We need a lining for the middle of the robot's swing axis, to keep the reducer's grease away from the cables. It stands still with the base while the turret turns round it, ±180° at up to 130°/s.

Heights are from the joint between base and reducer, upward:
- The base has a recess 98 mm across and 6 mm deep below the joint, and an 80 mm cable passage under that.
- The reducer's output part, which is fixed to the base, has a 90.1 mm bore up to 10 mm, with an O-ring groove at its lower end.
- A gear wheel with a 94 mm bore spins round the tube up to 175 mm.
- A 90 x 110 x 12 lip seal in the turret sits from 177.5 to 189.5 mm.

A 29 mm cable bundle runs through and twists. There is no load beyond seal drag. 300 a year.

The seal fixes the outside at 90 mm, which also leaves 2 mm to the spinning wheel. I bore the tube to 80 mm to match the base's passage. That leaves a 5 mm wall, stiff enough to turn accurately, and about 25 mm of room all round the bundle.

The lip slides at only 0.1 m/s (130°/s at 45 mm), so C45 turned from thick tube does without hardening, provided that the outside is finished smooth.

At the foot a collar, 97.9 mm across and 6 mm high, fills the base's recess. The reducer traps it there, and retaining compound stops it turning. The tube ends at 190 mm, just past the seal. Its last 4 mm taper to 87 mm, so that the lip slides on without being cut, and the bore's mouth is flared where the cables leave it.

The model, in FreeCAD:

```python
"""Swing tube."""

import FreeCAD as App
import Part
from FreeCAD import Vector

SWING_RV = dict(long=110, tube=90)
SWING_STAGE = dict(rv=SWING_RV, face=30, bearing=(110, 140, 16), seal=(90, 110, 12), tube_bore=80)
WHEEL_UP = 14
WHEEL_SHOULDER = 5
TUBE_COLLAR = (8, 6)  # over the tube's diameter, high; bonded in its seat with a retaining compound that can be undone


def bearing_z(stage):
    """From a hollow reducer's output face to its wheel's bearing."""
    return stage["rv"]["long"] + WHEEL_UP + stage["face"] + WHEEL_SHOULDER


def turned(profile):
    """A profile of (diameter, z) revolved about z."""
    points = [Vector(d / 2, 0, z) for d, z in profile]
    face = Part.Face(Part.makePolygon(points + points[:1]))
    return face.revolve(Vector(0, 0, 0), Vector(0, 0, 1), 360)


def broken(profile, size=0.5):
    """A turned profile with its outside square corners chamfered."""
    points = [Vector(d / 2, 0, z) for d, z in profile]
    sense = sum(a.cross(b).y for a, b in zip(points, points[1:] + points[:1]))
    out = []
    for before, here, after in zip(points[-1:] + points[:-1], points, points[1:] + points[:1]):
        come, go = (here - before).normalize(), (after - here).normalize()
        corner = here.x > 0 and abs(come.dot(go)) < 1e-6 and come.cross(go).y * sense > 0
        out += [here - come * size, here + go * size] if corner else [here]
    return [(round(2 * p.x, 3), round(p.z, 3)) for p in out]


def tube_profile(stage):
    d, bore = stage["rv"]["tube"], stage["tube_bore"]
    top = bearing_z(stage) + stage["bearing"][2] + stage["seal"][2] + 3
    mouth = [(bore + 4, top), (bore, top - 4)]
    return broken([(bore, -TUBE_COLLAR[1]), (d + TUBE_COLLAR[0] - 0.1, -TUBE_COLLAR[1]), (d + TUBE_COLLAR[0] - 0.1, 0), (d, 0), (d, top - 4), (d - 3, top), *mouth])


def make_swing_tube():
    return turned(tube_profile(SWING_STAGE))


result = make_swing_tube()
Part.show(result)
```
